In the middle of a centering vise, this part is the lower half of the bearing that stops the spindle moving endwise, against 5 kN either way. Taking the spindle's axis as datum, it stands in a pocket 56 mm long and 42 mm wide with R8 corners, 6 mm deep and with its floor 26 mm below the axis, where two M8 screws come up 19 mm either side of the middle; the spindle has a 16.7 mm neck with a central collar 23 mm across and 4.98 mm wide, and the jaws' nuts close to 8 mm from the middle, their undersides 14 mm below the axis, while the jaws' ribs pass on both sides with 43 mm between them and R5.5 corners where they meet the nuts. A cap meets it at axis height, with M4 threads at (-4, -14.5) and (4, 14.5) mm and 4.01 mm dowel holes at (4, -14.5) and (-4, 14.5) mm, x along the spindle; chips and coolant surround it, and 800 a year are wanted.

Endwise position is what this piece protects, so its foot is 55.99 mm long, with 0.01 mm of play in the pocket. Across the spindle, where play does no harm to the centre, it is 0.3 mm loose. R9 corners clear the pocket's R8.

The jaws leave 16 mm for the post, and I use 15 mm by 36 mm. At the foot's top, 5 kN × 16 mm bends it to about 65 MPa, and an R2 root spreads the stress. The foot is 10 mm thick, for the M8 threads, and stays 2 mm under the nuts.

The half race is 5 mm wide, giving the collar 0.02 mm of play. I mill the piece from 42CrMo4 and nitride it for a hard race with little distortion, then grind it.

The M4 screws enter from below, their 4 mm heads in counterbores 4.5 mm deep so that the foot sits flat. The dowels are pressed 10 mm deep, over 2.5 mm vents.

The model, in CadQuery:

```python
"""Centre body.

z = 0 is the foot's underside, 26 mm below the spindle's axis.
WINDOW_Z, POCKET_Z and AXIS_Z count from the underside of the vise's base.
"""

import cadquery as cq

EDGE = 0.5
WINDOW_Z = 12
POCKET_L = 56
POCKET_W = 42
POCKET_Z = WINDOW_Z
AXIS_Z = 38
BORE_D = 17
POST_L = 15
POST_W = 36
POST_EDGE = 0.8
RACE_D, RACE_W = 23.5, 5  # the collar bears all round, in body and cap
GREASE_D, GREASE_W = 18.5, 7  # holds grease and clears the collar's roots
FLANGE_L, FLANGE_W = POCKET_L - 0.01, POCKET_W - 0.3  # a push fit along the spindle
FLANGE_H, FLANGE_R, ROOT_R = 10, 9, 2
FLANGE_SCREWS = [(-19, 0), (19, 0)]
CSK_D = 8
CAP_SCREWS = [(-4, -14.5), (4, 14.5)]
SCREW_HOLE = 4.3
CBORE_D = 8
CBORE_DEPTH = 4.5
DOWELS = [(-x, y) for x, y in CAP_SCREWS]  # pass the cap's half of the thrust to the body
DOWEL_D = 4
DOWEL_SEAT = 10
DOWEL_VENT = 2.5
POST_H = AXIS_Z - POCKET_Z


def thrust_seat():
    """The room for the spindle's neck and collar, along x."""
    room = cq.Workplane("YZ")
    for d, length in ((BORE_D, POST_L), (GREASE_D, GREASE_W), (RACE_D, RACE_W)):
        room = room.union(cq.Workplane("YZ").circle(d / 2).extrude(length / 2, both=True))
    return room


seat = thrust_seat()
post = (
    cq.Workplane("XY")
    .box(POST_L, POST_W, POST_H, centered=(True, True, False))
    .edges("|Z")
    .chamfer(POST_EDGE)
)
post_root = cq.selectors.BoxSelector(
    (-POST_L / 2 - 1, -POST_W / 2 - 1, FLANGE_H - 1),
    (POST_L / 2 + 1, POST_W / 2 + 1, FLANGE_H + 1),
    boundingbox=True,
)
body = (
    cq.Workplane("XY")
    .box(FLANGE_L, FLANGE_W, FLANGE_H, centered=(True, True, False))
    .edges("|Z")
    .fillet(FLANGE_R)
    .faces("<Z")
    .edges()
    .chamfer(EDGE)
    .union(post)
    .edges(post_root)
    .fillet(ROOT_R)
    .cut(seat.translate((0, 0, POST_H)))
)
body = (
    body.faces(">Z")
    .workplane(origin=(0, 0, 0))
    .pushPoints(DOWELS)
    .cboreHole(DOWEL_VENT, DOWEL_D, DOWEL_SEAT)
)
body = (
    body.faces("<Z")
    .workplane(origin=(0, 0, 0))
    .pushPoints(FLANGE_SCREWS)
    .hole(CSK_D)
)
body = (
    body.faces("<Z")
    .workplane(origin=(0, 0, 0))
    .pushPoints([(x, -y) for x, y in CAP_SCREWS])  # y is flipped, seen from below
    .cboreHole(SCREW_HOLE, CBORE_D, CBORE_DEPTH)
)

result = body
```
